This bed carries the guides and belt drive of a robot's 300 mm table axis, with 11.7 kg moving above it and 94 N of belt pull; 300 are needed a year. Along the travel from mid-stroke, with the underside as datum, it rests on cross bars at -95 and +105 mm (M5 at ±26 mm across, 6 mm dowels at ±40 mm), and a NEMA 23 motor hangs below at +188 mm, its 23 mm pulley above. The idler pin, 7.4 mm thick, rises at -196 mm and shifts from 2 mm outward to 4 mm inward, its slider held from below by M4 screws at -186 mm, ±12 mm, and a jack block by M4 at -159 mm, ±8.5 mm; on top go two 15 mm rails, 420 mm long and 80 mm apart with M3 holes at 40 mm pitch, seated 14 mm up, and a home switch with M3 at -176 mm, ±3.5 mm, its lead passing down at -168 mm, 4.5 mm off centre.

Every cross-section is the same apart from holes, so the bed is an extrusion in 6063-T6, sawn to 435 mm. Two ribs 14 mm high carry the rails. Between them a 6 mm web leaves a channel 39 mm wide, which clears the 23 mm pulley and takes the motor's pilot in a 38.15 mm bore.

An extruded face isn't true enough for guides, so both seats and their 1.5 mm outer shoulders are milled in one set-up with the rails' screw holes. The rails are pushed against the shoulders, which makes them parallel. At the end of the travel the load lies 55 mm beyond a cross bar, where 115 N bends the two ribs about 0.03 mm.

The M5 heads sink into counterbores beside the rails. The motor's M4 threads lie in the ribs, where there is depth for 8.5 mm of thread. The idler's slot is 8 mm wide and allows 6 mm of shift. Dowel holes are 6.03 mm, so the bed drops on by hand.

The part in CadQuery (millimetres):

```python
"""Y bed."""

import cadquery as cq


def both(size, about=0):
    return about - size, about + size


def spaced(pitch, count, about=0):
    return tuple(about + (k - (count - 1) / 2) * pitch for k in range(count))


def grid(xs, ys):
    xs, ys = (v if isinstance(v, tuple) else (v,) for v in (xs, ys))
    return [(x, y) for x in xs for y in ys]


PITCH = {3: 0.5, 4: 0.7}
CLEAR = {4: 4.5, 5: 5.5}
COUNTERBORE = {5: (9.5, 5.2)}  # diameter, depth
DOWEL_D = 6
DOWEL_IN = 7
DOWEL_PLAY = 0.03
LEAD_IN = 0.5
DRILL_POINT = 0.3  # length of a 118 degree point, in diameters

XY_TRAVEL = 300
RAIL_W, RAIL_PITCH, RAIL_HOLES = 15, 40, 11  # MGN15C
RAIL_GAUGE = 80  # between the two rails
RAIL_SEAT = 14  # above the motor's face
BELT_PITCH = 3
BELT_TEETH = 20  # of the pulley
BELT_LENGTH = 828
BELT_CENTRES = (BELT_LENGTH - BELT_TEETH * BELT_PITCH) / 2
PILOT_D = 38.1
WEB_T, RIB_INSIDE, SHOULDER_H = 6, 19.5, 1.5
MOTOR_U = 188
MOTOR_HOLES = grid(both(23.57, MOTOR_U), both(23.57))
IDLER_U = MOTOR_U - BELT_CENTRES
IDLER_TRAVEL, IDLER_BIAS = 6, 1  # 4 inward to slip the belt over the flanges, 2 outward to tension it
ANCHOR_U = 37  # from the idler
TENSIONER_SCREWS = grid(IDLER_U + 10, both(12))
ANCHOR_SCREWS = grid(IDLER_U + ANCHOR_U, both(8.5))
CLAMP_U = 5.5  # off the carriage's middle: it clears both switch and pulley by 9 at the ends of the travel
FLAG_REACH = 24
SWITCH_U = CLAMP_U - XY_TRAVEL / 2 - FLAG_REACH
SWITCH_HOLES = grid(SWITCH_U - 7.5, both(3.5))
SWITCH_LEAD_AT = (SWITCH_U + 0.5, -4.5)  # straight through the web, under the switch
BED_W, BED_ENDS, BED_SCREW_V = 100, (-215, 220), 26
BAR_U = (-95, 105)
BED_DOWEL_V = 40


def bored(steps, points, z=0, way=1):
    """Holes of (diameter, depth) corners that start at the points and run up (1) or down (-1)."""
    profile = [(0, 0), *steps]
    if steps[-1][0]:
        profile.append((0, steps[-1][1]))
    hole = (
        cq.Workplane("XZ")
        .polyline([(d / 2, way * depth) for d, depth in profile])
        .close()
        .revolve(360, (0, 0, 0), (0, 1, 0))
        .val()
    )
    return (
        cq.Workplane("XY", origin=(0, 0, z))
        .pushPoints(points)
        .eachpoint(lambda place: hole.moved(place), useLocalCoordinates=True, combine=False)
    )


def tapped(m, points, depth, z=0, way=1):
    """Blind threads; the core hole runs two pitches deeper."""
    core, end = m - PITCH[m], depth + 2 * PITCH[m]
    return bored([(m, 0), (m, depth), (core, depth), (core, end), (0, end + DRILL_POINT * core)], points, z, way)


def dowelled(points, d=DOWEL_D):
    """Blind holes for dowels."""
    core, end = round(d - 0.2, 1), DOWEL_IN + 2
    return bored(
        [(d + 0.6, 0), (d, 0.3), (d, end - 0.5), (core, end - 0.5), (core, end), (0, end + DRILL_POINT * core)],
        points,
    )


def motor_seat(u, through):
    """The bore for a NEMA 23 pilot, 0.05 clear."""
    d = PILOT_D + 0.05
    return bored([(d + 2 * LEAD_IN, 0), (d, LEAD_IN), (d, through)], [(u, 0)])


def mirrored(half):
    """A whole outline from its right half."""
    return half + [(-a, b) for a, b in reversed(half)]


# A rail's shoulder and seat, from the outside inward
edge = (RAIL_GAUGE + RAIL_W) / 2
bed_section = mirrored([
    (BED_W / 2, 0),
    (edge + 2.5, RAIL_SEAT + SHOULDER_H),
    (edge, RAIL_SEAT + SHOULDER_H),
    (edge, RAIL_SEAT),
    (RIB_INSIDE, RAIL_SEAT),
    (RIB_INSIDE, WEB_T),
])

bed = (
    cq.Workplane("YZ")
    .workplane(offset=BED_ENDS[0])
    .polyline(bed_section)
    .close()
    .extrude(BED_ENDS[1] - BED_ENDS[0])
)

# Holes for motor, rails, idler, belt tensioner and home switch
rail_holes = grid(spaced(RAIL_PITCH, RAIL_HOLES), both(RAIL_GAUGE / 2))
bed = (
    bed.cut(motor_seat(MOTOR_U, WEB_T))
    .cut(tapped(4, MOTOR_HOLES, 8.5))
    .cut(tapped(3, rail_holes, 8, RAIL_SEAT, -1))
    .copyWorkplane(cq.Workplane("XY"))
    .pushPoints([(IDLER_U + IDLER_BIAS, 0)])
    .slot2D(IDLER_TRAVEL + 8, 8)
    .cutThruAll()
    .pushPoints(TENSIONER_SCREWS + ANCHOR_SCREWS)
    .circle(4 / 2)
    .cutThruAll()
    .pushPoints(SWITCH_HOLES)
    .circle(3 / 2)
    .cutThruAll()
    .pushPoints([SWITCH_LEAD_AT])
    .circle(CLEAR[4] / 2)
    .cutThruAll()
)

bed = (
    bed.copyWorkplane(cq.Workplane("XY", origin=(0, 0, RAIL_SEAT)))
    .pushPoints(grid(BAR_U, both(BED_SCREW_V)))
    .cboreHole(CLEAR[5], *COUNTERBORE[5])
    .cut(dowelled(grid(BAR_U, both(BED_DOWEL_V)), DOWEL_D + DOWEL_PLAY))
)

result = bed
```
